The outer ring of an electric motor whose outside turns.

- Holds a bonded magnet ring, 105.96 across and 33 long, with 28 poles, and closes the magnetic circuit behind it.
- Hangs from a cap with a spigot 105.96 across and 6 deep, also bonded. The magnets start 4 below the spigot's end.
- The lower end turns inside a fixed cover with a 113 mouth. The motor's foot leaves room for 10 mm of ring below the magnets.
- Torque 15 N m at peak; up to 2,500 rpm.
- Flies, so every gram counts. Air and rain reach the outside.
- 24,000 a year.

Flux has to pass from each magnet to the next through this ring, which rules out aluminium. Mild steel S235 carries it and turns easily. The ring is turned from tube, because both bonded joints need a true bore: 106, which leaves 0.04 on the diameter for adhesive.

The outside is 112. That gives a 3 mm wall, and a ring of about 360 g. The cover's mouth of 113 would leave only 0.5 of air round it, so the cover's designer is asked to open the mouth to 115, for 1.5 of air.

A 2 mm wall would save about 120 g on each motor, but it is too thin for the flux. The magnets are 2.4 thick, about 10 wide and 0.6 from the stator, which gives a field of about 1 T. Half of each magnet's flux goes each way round, so a 2 mm wall would have to carry 1 x 5 / 2 = 2.5 T. S235 saturates at about 2.1 T, and the motor would lose up to a sixth of its flux, and of its torque per ampere. The 3 mm wall carries 1 x 5 / 3 = 1.7 T.

The length is 45: the spigot's 6, the gap of 4, the magnets' 33, and 2 beyond them. Chamfers of 0.4 at both ends of the bore lead the parts in. At peak torque the bond on the spigot bears 15 / 0.053 = 283 N over about 1,700 mm², or 0.17 MPa. The outside is painted against rust; the bore stays bare for the adhesive. This is a two-part epoxy, which also sets in the open, where a retaining compound would stay wet. It is spread over the whole bore, so that the 4 mm above the magnets and the 2 below them don't rust in the cooling air.

The model, in FreeCAD:

```python
"""Rotor ring."""

import FreeCAD as App
import Part
from FreeCAD import Vector

BELL_D, BELL_BORE, BELL_Z, BELL_TOP = 112, 106, 19, 64   # a 3 mm wall, for the magnets' flux


def turned(profile):
    """A solid of revolution about z through (radius, z) corners."""
    points = [Vector(r, 0, z) for r, z in profile]
    face = Part.Face(Part.makePolygon(points + points[:1]))
    return face.revolve(Vector(0, 0, 0), Vector(0, 0, 1), 360)


def make_rotor_ring():
    inner = BELL_BORE / 2
    return turned([(inner + 0.4, BELL_Z), (BELL_D / 2, BELL_Z), (BELL_D / 2, BELL_TOP), (inner + 0.4, BELL_TOP), (inner, BELL_TOP - 0.4), (inner, BELL_Z + 0.4)])


result = make_rotor_ring()
Part.show(result)
```
